- Grips the underside of a curtain track and moves a small robot along it.
- Datum: the hub's front face, on the axis; distances run rearward.
- Hub of acetal, 33 mm long: 27.6 mm diameter to 2.2; a 29 mm bead from 2.2 to 3.3; then a drum, 25.4 tapering to 24.8 at the end. Eight keys on the drum, 0.9 high and 1.6 wide at the bead, narrowing to 1.04, end at 30.
- Track: flat aluminium, 15 to 25 mm wide, some with a slot up to 8 mm, 17 mm above the axis.
- Housing: 35.6 mm round the wheel; its end faces at -0.3 and 33.3 must not touch the tyre.
- Load: 27 to 47 N on the track, up to 18 N of pull, either way.
- Sunny windows, up to 40 °C. 60,000 a year.

Sun, warmth and ozone at a window crack natural rubber, so the tyre is EPDM. It is pressed and cured in a mould.

The outside is 34 mm, as the axle's height asks. At 32 mm wide, with 1.1 mm chamfers, the tread is flat over 29.8 mm. It covers the widest track with some room for misplacement, and bridges the slot. The tyre stops 0.5 mm short of the hub at each end, clear of the housing.

Inside, it copies the hub but 0.6 mm smaller in diameter, about 2.4 % of stretch, so it sits without glue. Grooves take the eight keys, which carry the pull, and a ring groove takes the bead and stops sideways creep. That groove is an undercut, but a shallow one, and the soft rubber strips off the mandrel.

The mould parts at the front edge of the tread, so no flash runs on the track.

CAD program (OpenSCAD, mm):

```openscad
// Tyre.

$fn = 192;

DRAFT = 0.6;  // degrees
WHEEL_D = 34;
TYRE_W = 32;
TYRE_EDGE = 1.1;
HUB_L = TYRE_W + 1;  // it stands out at both ends and takes the thrust
HUB_FACE_D = 27.6;
// the bead lies in a groove of the tyre and holds it both ways
BEAD_D = 29;
BEAD_Y = 2.2;
BEAD_T = 1.1;
BEAD_EDGE = 0.4;
DRUM_D = 25.4;  // at the bead
// the keys drive the tyre
KEYS = 8;
KEY_W = 1.6;
KEY_H = 0.9;
KEY_R = 0.6;
TYRE_STRETCH = 0.6;  // its bore is so much under the drum; drawn as moulded, it is 0.4 larger once fitted

eps = 0.01;

// Turns a part that stands on z = 0 so that it points to the rear, along y.
module to_rear() {
    rotate([-90, 0, 0]) children();
}

// A key with rounded corners and draft on all sides; it starts eps low, inside the bead.
module key(length) {
    hull()
        for (x = [-1, 1], y = [-1, 1])
            translate([x * (KEY_H - KEY_R), y * (KEY_W / 2 - KEY_R), -eps])
                cylinder(
                    h = length + eps,
                    r1 = KEY_R + eps * tan(DRAFT),
                    r2 = KEY_R - length * tan(DRAFT)
                );
}

// The front flange, the bead and the keyed drum that the tyre sits on.
module hub_drum(shrink = 0) {
    shoulder = BEAD_Y + BEAD_T;
    face_r = HUB_FACE_D / 2 - shrink;
    bead_r = BEAD_D / 2 - shrink;
    drum_r = DRUM_D / 2 - shrink;

    rotate_extrude()
        polygon([
            [0, 0],
            [face_r, 0],
            [face_r, BEAD_Y],
            [bead_r, BEAD_Y],
            [bead_r, shoulder - BEAD_EDGE],
            [bead_r - BEAD_EDGE, shoulder],
            [drum_r, shoulder],
            [drum_r - (HUB_L - shoulder) * tan(DRAFT), HUB_L],
            [0, HUB_L]
        ]);

    for (i = [0 : KEYS - 1])
        rotate([0, 0, i * 360 / KEYS])
            translate([DRUM_D / 2, 0, shoulder])
                key(HUB_L - shoulder - 3);
}

module tyre_body() {
    r = WHEEL_D / 2;
    rotate_extrude()
        polygon([
            [0, 0],
            [r - TYRE_EDGE, 0],
            [r, TYRE_EDGE],
            [r, TYRE_W - TYRE_EDGE],
            [r - TYRE_EDGE, TYRE_W],
            [0, TYRE_W]
        ]);
}

module tyre() {
    to_rear()
        difference() {
            translate([0, 0, (HUB_L - TYRE_W) / 2]) tyre_body();
            hub_drum(TYRE_STRETCH / 2);
        }
}

tyre();
```
